- A motor lead runs through the hollow shaft of a robot's wrist reducer, which spins at up to 3,000 rpm. This part stands still between them.
- Datum: the floor of a 25 mm bore, 7.5 mm deep, in the wrist body, on the shaft's axis. The part is held there; a 21 mm hole leads on below.
- Shaft: 19 mm bore, from 6.5 mm above the datum. The pulley on its far end has the same bore and ends at 71.5 mm.
- Lead: 7 mm, with a plug that passes a 16 mm bush. Below the datum it turns sideways. It does so past the far end too, where its middle lies 82 mm above the datum; there it is held to the forearm, against which the wrist body and this part turn by up to 235°.
- A plastic cap, bore 17.4 mm and 3.7 mm high, is pressed on the far end and must stay clear of the pulley.
- 300 a year.

Between a plug that needs 16 mm and a shaft bored 19 mm there is room for one thin tube. I make it 16 mm inside and 18 mm outside: a 1 mm wall with 0.5 mm of air to the spinning shaft. It is turned from 6061-T6 bar, light and easily drilled from both ends.

Only one end can be held, so it has a collar 25.08 mm in diameter, pressed into the 25 mm bore. The collar is 6 mm long and ends 0.5 mm short of the shaft.

The lead bends at the lower mouth, which therefore flares by 2 mm all round instead of offering an edge. It bends as tightly at the upper mouth, and rubs there as the wrist turns. A bevel 0.3 mm wide would leave an edge there that can chafe the lead through. The wall there is 0.8 mm, too thin for a flare like the lower one, so I round the inner edge to 0.5 mm and have it polished. That leaves room outside for a bevel 0.2 mm wide, which starts the cap with 0.1 mm of play all round.

The far end is knurled to 17.6 mm, 0.2 mm over the cap's bore. The knurl ends at a shoulder 72.3 mm above the datum, so the cap stops 0.8 mm off the pulley however hard it is pressed.

The part in CadQuery (millimetres):

```python
"""Lead liner."""

import cadquery as cq

LEAD_IN = 0.5
PRESS = 0.08  # on the diameter, for turned tubes

STRAIN_WAVE_HOLLOW_SHAFT = 24  # shaft diameter at the output
LINER = (16, 18, 6, 70)  # bore, outside, the collar's length, the length over it; it keeps the J6 lead off the spinning shaft of the J5 reducer
LINER_SEAT = STRAIN_WAVE_HOLLOW_SHAFT + 1
LINER_CAP = (41, 3.7, 1.5)  # diameter, height, rim: pressed on the liner's end, it covers the pulley that spins under the lead
LINER_KNURL = 17.6


def liner_profiles():
    """Outside and inside, from the pulley's end; the collar stands on z = 0."""
    bore, outside, collar, over_it = LINER
    r, seat, fit, end = outside / 2, LINER_KNURL / 2, (LINER_SEAT + PRESS) / 2, collar + over_it
    shoulder = end - LINER_CAP[1]
    return (
        cq.Workplane("XZ")
        .moveTo(seat - 0.2, end)
        .lineTo(seat, end - LEAD_IN)
        .lineTo(seat, shoulder)
        .lineTo(r, shoulder)
        .lineTo(r, collar)
        .lineTo(fit, collar)
        .lineTo(fit, LEAD_IN)
        .lineTo(fit - LEAD_IN, 0)
        .lineTo(bore / 2 + 2, 0)
        .lineTo(bore / 2, 2)
        .lineTo(bore / 2, end - 0.5)
        .tangentArcPoint((0.5, 0.5))  # the round is polished, for the lead rubs on it
        .close()
    )


result = liner_profiles().revolve(360, (0, 0), (0, 1))
```
